A robot vacuum's dust bin must hold 0.2 litre, show its level, lift straight out and keep its dust in while it is carried. Heights are from the floor, x and y from the robot's centre.

Its well is 97 x 77 mm, centred on y 8, up to z 55.8. Above that it widens to x ±52.5, with a rounded tail of 18.5 mm radius about y 86. Finger recesses on both sides, from y -2.5 to 28.5, widen it there to x ±74.5, and leave room for the cover's catches. Dirt enters at z 16 through a 40 x 9 port at y -6.5. Air leaves at z 56 through a 22 mm port at y 86. Gaskets press up round both, with 8 N in all. A filter frame, 100 x 80, seals over the dust room with its foot at z 58.6. A 0.5 mm silicone flap with 3.3 mm holes at (±13, -17.5) shuts the inlet. The cover seals on the rim at z 70; its two sprung bars hook in at y 13, z 59.5, 52.35 mm from the centre line. Suction is 1,300 Pa, and 100,000 are made a year.

Clear ABS shows the dust and moulds in one piece with 1.6 mm walls. The tub is 96 x 76, 0.5 mm inside its well all round, and a 3 mm chamfer at its foot leads it in.

The inlet rises inside the tub as a chimney to z 44, 26 mm above the inner floor. Dust settles round it, and the flap on top shuts it when the fan stops. Below the filter there is about 0.25 litre, 0.16 of it below the chimney's top.

At z 56 the tub widens into a tray. Its inner ledge carries the filter's seal, 1 mm under the frame, and its tail reaches over the outlet port. Filtered air crosses the tray, so no separate duct is needed.

The flap sits on two posts with 3.2 mm pegs, whose ends are heat-staked into 5.6 mm heads. No screw can then work loose into the dust room. On each side, three short ribs stand out about 1 mm for the cover's bars to catch under.

The model, in CadQuery:

```python
"""Bin."""

import math
import cadquery as cq

RIB = 1.2
DRAFT = 1.0
DEEP_DRAFT = 0.6
THROAT_Y = -6.5
THROAT = (40.0, 9.0)
BIN_WALL, BIN_Z, SHELF_Z, BIN_TOP = 1.6, 16.0, 56.0, 70.0
BIN_X, BIN_Y, BIN_CORNER, BIN_LEDGE, BIN_TAIL_R = 48.0, (-30.0, 46.0), 6.0, 4.0, 18.0
BIN_FOOT = 3.0
CHIMNEY_TOP = 44.0
FLAP_T = 0.5
FLAP_PEG = (13, -17.5)
FLAP_PEG_D = 3.2
FLAP_HEAD, FLAP_SEAT = (5.6, 1.5), 12.0  # the heads of the two pegs, once they are heat-staked, and the ribs under them
LATCH_Y = 13.0
LATCH_Z = 59.5
CATCH, CATCH_RIBS, CATCH_PITCH = 0.95, 3, 3.0
FAN_Y = 86.0
EYE = 22.0


def tan(angle):
    return math.tan(math.radians(angle))


def polar(r, angle, about=(0, 0)):
    return about[0] + r * math.cos(math.radians(angle)), about[1] + r * math.sin(math.radians(angle))


def rect(w, d, at, r):
    """A rectangle with rounded corners."""
    return cq.Workplane(origin=(*at, 0)).placeSketch(cq.Sketch().rect(w, d).vertices().fillet(r))


def tapered(profile, z0, z1, draft=DRAFT):
    """The profile, laid at z0 and extruded to z1; it narrows by the draft on the way."""
    body = profile.extrude(abs(z1 - z0), taper=draft)
    if z1 < z0:
        body = body.mirror("XY")
    return body.translate((0, 0, z0))


def block(places, w, d, z0, z1):
    """Ribs of w by d at their tips z1, wider at their roots z0."""
    grow = abs(z1 - z0) * tan(DEEP_DRAFT)
    return tapered(places.rect(w + 2 * grow, d + 2 * grow), z0, z1, DEEP_DRAFT)


def throat(grow=0.0):
    return rect(THROAT[0] + 2 * grow, THROAT[1] + 2 * grow, (0, THROAT_Y), 3 + grow)


def bin_tub(grow=0.0):
    return rect(2 * (BIN_X + grow), BIN_Y[1] - BIN_Y[0] + 2 * grow, (0, sum(BIN_Y) / 2), BIN_CORNER + grow)


def bin_tray(grow=0.0):
    """The bin's upper part, whose tail lies over the blower's eye."""
    x, y0, y1 = BIN_X - BIN_CORNER, BIN_Y[0] + BIN_CORNER, BIN_Y[1] - BIN_CORNER
    r, tail = BIN_CORNER + BIN_LEDGE + grow, BIN_TAIL_R + grow
    # Direction in which the slanted side faces, tangent to corner and tail
    wing = math.degrees(math.atan2(FAN_Y - y1, -x) - math.acos((r - tail) / math.hypot(x, FAN_Y - y1)))
    return (
        cq.Workplane()
        .moveTo(-x, y0 - r)
        .lineTo(x, y0 - r)
        .threePointArc(polar(r, -45, (x, y0)), (x + r, y0))
        .lineTo(x + r, y1)
        .threePointArc(polar(r, wing / 2, (x, y1)), polar(r, wing, (x, y1)))
        .lineTo(*polar(tail, wing, (0, FAN_Y)))
        .threePointArc((0, FAN_Y + tail), polar(tail, 180 - wing, (0, FAN_Y)))
        .lineTo(*polar(r, 180 - wing, (-x, y1)))
        .threePointArc(polar(r, 180 - wing / 2, (-x, y1)), (-x - r, y1))
        .lineTo(-x - r, y0)
        .threePointArc(polar(r, 225, (-x, y0)), (-x, y0 - r))
        .close()
    )


def bin_form(inset=0.0):
    """Tub, chamfered foot and tray, less the chimney that the dirt rises in."""
    knee = BIN_Z + BIN_FOOT + inset * tan(22.5)
    foot = bin_tub(-inset - (SHELF_Z + inset - knee) * tan(DRAFT))
    return (
        tapered(bin_tray(-inset), BIN_TOP, SHELF_Z + inset)
        .union(tapered(bin_tub(-inset), SHELF_Z + inset, knee))
        .union(tapered(foot, knee, BIN_Z + inset, 45))
        .cut(tapered(throat(inset), BIN_Z, CHIMNEY_TOP))
    )


part = bin_form().cut(bin_form(BIN_WALL))

# Posts and pegs of the flap
pegs = [FLAP_PEG, (-FLAP_PEG[0], FLAP_PEG[1])]
root = BIN_Z + 1
post_r = FLAP_PEG_D / 2 + (CHIMNEY_TOP - root) * tan(DEEP_DRAFT)
(head_d, head_h), sheet = FLAP_HEAD, CHIMNEY_TOP + FLAP_T
posts = tapered(cq.Workplane().pushPoints(pegs).circle(post_r), root, CHIMNEY_TOP, DEEP_DRAFT)
for w, d in ((FLAP_SEAT, RIB), (RIB, FLAP_SEAT)):
    posts = posts.union(block(cq.Workplane().pushPoints(pegs), w, d, root, CHIMNEY_TOP))
shanks = cq.Workplane(origin=(0, 0, CHIMNEY_TOP)).pushPoints(pegs).circle(FLAP_PEG_D / 2).extrude(FLAP_T)
heads = (
    cq.Workplane(origin=(0, 0, sheet))
    .pushPoints(pegs)
    .circle(head_d / 2)
    .extrude(head_h)
    .faces(">Z")
    .edges()
    .fillet(1)
)
part = part.union(posts).union(shanks).union(heads)

# Ribs that the cover's latches catch under
places = cq.Workplane(origin=(0, LATCH_Y, 0)).rarray(2 * (BIN_X + BIN_LEDGE), CATCH_PITCH, 2, CATCH_RIBS)
part = part.union(block(places, 2 * CATCH, RIB, BIN_TOP, LATCH_Z + 0.05))

eye = cq.Workplane(origin=(0, FAN_Y, SHELF_Z)).circle(EYE / 2).extrude(BIN_WALL + 1)
result = part.cut(eye)
```
